Two small visible nuts hold a wall lamp's cover, and with it the lamp, on its studs; that makes 10,000 a year. Each stud is 8-32 and stands 4.5 mm proud of the cover, through a 4.8 mm hole in 1 mm sheet. The installer turns the nuts by hand while holding the lamp, and the stud's end must not show. With the lamp loaded at its arm's end, the upper stud pulls with about 76 N. The room is dry.

Fingers must grip it, it must hide the stud, and 76 N is a light load for an 8-32 thread. So it is a blind, knurled cap nut, small enough to pass for a detail of the cover.

It is 7 mm across and 7.5 mm high. The thread is 5.6 mm deep, so the 4.5 mm of stud engages more than five turns and cannot bottom before the nut is tight. The drilled hole goes on to 6.8 mm to give the tap room, and leaves 0.7 mm of closed end. That holds only for a flat bottom, as drawn: the point of an ordinary 118° drill is 1 mm long and would break through, so a flat-ended drill must finish the hole. After its 0.3 mm chamfer the nut bears on a ring 0.8 mm wide around the hole: 76 N over 14 mm² is about 5 MPa.

Brass C360 suits turning, knurling and tapping from bar in one set-up. The 36 grooves are 0.15 mm deep. It is blackened to suit a dark lamp.

CAD program (FreeCAD, mm):

```python
"""Canopy nut."""

import FreeCAD as App
import Part
from FreeCAD import Vector

STUD_THREAD = (4.17, 25.4 / 32)
EDGE = 0.3
NUT_D, NUT_H, KNURLS, KNURL_DEPTH = 7, 7.5, 36, 0.15
NUT_TAPPED = 5.6
NUT_DRILLED = 6.8
STUD_DRILL = 3.4

knurl_profile = Part.makePolygon([
    Vector(NUT_D / 2 + KNURL_DEPTH, 0, 0),
    Vector(NUT_D / 2, KNURL_DEPTH, 0),
    Vector(NUT_D / 2 - KNURL_DEPTH, 0, 0),
    Vector(NUT_D / 2, -KNURL_DEPTH, 0),
    Vector(NUT_D / 2 + KNURL_DEPTH, 0, 0),
])
knurl = Part.Face(knurl_profile).extrude(Vector(0, 0, NUT_H))
knurls = [
    knurl.rotated(Vector(0, 0, 0), Vector(0, 0, 1), i * 360 / KNURLS)
    for i in range(KNURLS)
]
drilled = Part.makeCylinder(STUD_DRILL / 2, NUT_DRILLED)
tapped = Part.makeCylinder(STUD_THREAD[0] / 2, NUT_TAPPED)

nut = Part.makeCylinder(NUT_D / 2, NUT_H)
rims = [e for e in nut.Edges if isinstance(e.Curve, Part.Circle)]
nut = nut.makeChamfer(EDGE, rims)
nut = nut.cut(knurls).cut(drilled).cut(tapped)

result = nut
Part.show(result)
```
